Two strips of eight 0.2 ml tubes, about 0.4 g each when filled, ride in this exchangeable rotor at 7000 rpm; the standard holes are 6.2 mm at 9 mm pitch. It is pushed by hand on a hub whose cone, 10° a side and 10 mm high, would measure 16 mm across at 10.5 mm above the hub's foot, with two driving flats 13.9 mm apart there, and two 4.4 mm wide fingers midway between the flats end 12.5 mm up, with barbs that should catch an edge at 10.5. The lid above is a dome of 72.5 mm inside radius about a point 32.7 mm under the hub's foot; off the hub the rotor lies loose on the bench, and 20,000 are made a year.

Each row of tubes pulls outward with about 40 N at speed (3.2 g at 22 mm), so I want a light, stiff plastic: PA6 with 30% glass, moulded.

A flat middle, 22 mm wide, carries two wings at 45°, all 2.2 mm thick and 75 mm long. Each wing has eight holes at 9 mm pitch. The tubes slant outward, and the two equal wings balance each other. Rounded wing corners stay clear of the dome.

The socket under the middle copies the hub's cone and, with 0.15 mm of play a side, its flats. It has a 0.7 mm lead-in. Two windows, 6.4 mm wide, start at 10.5 mm and give the barbs their edge. The centre is closed above the fingers by a low knob, hollow underneath.

The socket's foot is bevelled at 45°, parallel to the wings, so the rotor rests on the bench on a bevel. Shut-offs form the slanted holes, and a slide each window.

The part in build123d (millimetres):

```python
"""Strip rotor, drawn as it sits on the hub, whose foot is at z = 78."""

from math import radians, tan
from build123d import *

WALL = 2.2
DRAFT = 1
HUB_Z = 78
SEAT_Z = 79.5
SOCKET_TOP = 88.5
SOCKET_R = 8
SOCKET_FLAT = 7.1
SOCKET_BOSS_R = 11.3
TAPER = 10
LEAD_IN = 0.7
FINGER_W = 4.4
STRIP_L, STRIP_FLAT, STRIP_Z, WING, WING_TILT = 75, 22, 91.5, 12.5, 45
STRIP_PITCH, STRIP_HOLE, STRIP_ROW = 9, 6.2, 7  # strips of eight 0.2 ml tubes
STRIP_BOSS_Y = SOCKET_BOSS_R - SOCKET_R + SOCKET_FLAT
STRIP_HEEL_Y = 5.5  # from here the socket's foot is bevelled parallel to the wings
UP = (Align.CENTER, Align.CENTER, Align.MIN)
BELOW = (Align.CENTER, Align.MAX)


def slope(y, z, angle):
    """A plane through (0, y, z) that rises toward +Y, or toward -Y if the angle is negative."""
    return Plane(Pos(0, y, z) * Rot(angle, 0, 0))


WING_FACE = slope(STRIP_FLAT / 2, STRIP_Z + WALL, WING_TILT)


def socket(top, play=0):
    """The cone that centres a rotor, from the hub's foot up to top. Only its two driving flats have play."""
    low, high = ((SOCKET_TOP - z) * tan(radians(TAPER)) for z in (HUB_Z, top))
    with BuildPart() as form:
        with Locations((0, 0, HUB_Z)):
            Cone(SOCKET_R + low, SOCKET_R + high, top - HUB_Z, rotation=(0, 0, 90), align=UP)
        with BuildSketch(Plane.YZ), Locations((0, HUB_Z)):
            Trapezoid(2 * (SOCKET_FLAT + low - play), top - HUB_Z, 90 - TAPER, align=(Align.CENTER, Align.MIN))
        extrude(amount=2 * SOCKET_R, both=True, mode=Mode.INTERSECT)
    return form.part


def socket_mouth(rotor):
    return rotor.faces().filter_by(Plane.XY).filter_by_position(Axis.Z, SEAT_Z - 0.01, SEAT_Z + 0.01)[0].inner_wires()[0].edges()


def strip_holes():
    with BuildPart() as holes:
        with BuildSketch(WING_FACE), Locations((0, STRIP_ROW)), GridLocations(STRIP_PITCH, 0, 8, 1):
            Circle(STRIP_HOLE / 2)
        extrude(amount=-WALL)
    return holes.part


def strip_windows(length):
    with BuildPart() as windows:
        with BuildSketch(Plane.YZ.offset(SOCKET_R - 2)), Locations((0, STRIP_Z - 0.5)):
            Rectangle(FINGER_W + 2, STRIP_Z - SOCKET_TOP - 0.5, align=BELOW)
        extrude(amount=length)
        mirror(about=Plane.YZ)
    return windows.part


with BuildPart() as rotor:
    with BuildSketch(Plane.XY.offset(STRIP_Z)), Locations((0, STRIP_FLAT / 2 + 1)):
        Rectangle(STRIP_L, STRIP_FLAT / 2 + 1, align=BELOW)
    extrude(amount=WALL)
    split(bisect_by=WING_FACE.offset(-WALL))
    with BuildSketch(WING_FACE) as wing:
        Polygon((-STRIP_L / 2, -1), (STRIP_L / 2, -1), (STRIP_L / 2, WING), (-STRIP_L / 2, WING), align=None)
        fillet(wing.vertices().group_by(Axis.Y)[-1], 3.5)
    extrude(amount=-WALL)
    split(bisect_by=Plane.XY.offset(STRIP_Z))
    add(strip_holes(), mode=Mode.SUBTRACT)
    mirror(about=Plane.XZ)
    with Locations((0, 0, STRIP_Z + WALL)):
        Cone(6.8, 5.2, 3, align=UP)
    # Socket with two windows for the hub's barbs
    with BuildPart():
        with BuildSketch(Plane.XY.offset(SEAT_Z)):
            Rectangle(3 * SOCKET_BOSS_R, 2 * STRIP_BOSS_Y)
        extrude(amount=STRIP_Z - SEAT_Z, taper=-DRAFT)
        with BuildSketch(Plane.XY.offset(SEAT_Z)):
            Circle(SOCKET_BOSS_R)
        extrude(amount=STRIP_Z - SEAT_Z, taper=-DRAFT, mode=Mode.INTERSECT)
    add(socket(STRIP_Z), mode=Mode.SUBTRACT)
    chamfer(socket_mouth(rotor), LEAD_IN)
    for side in (1, -1):
        split(bisect_by=slope(side * STRIP_HEEL_Y, SEAT_Z, side * WING_TILT))
    with Locations((0, 0, STRIP_Z)):
        Cone(5.2, 3.8, 3.2, align=UP, mode=Mode.SUBTRACT)
    add(strip_windows(6), mode=Mode.SUBTRACT)

result = rotor.part
```
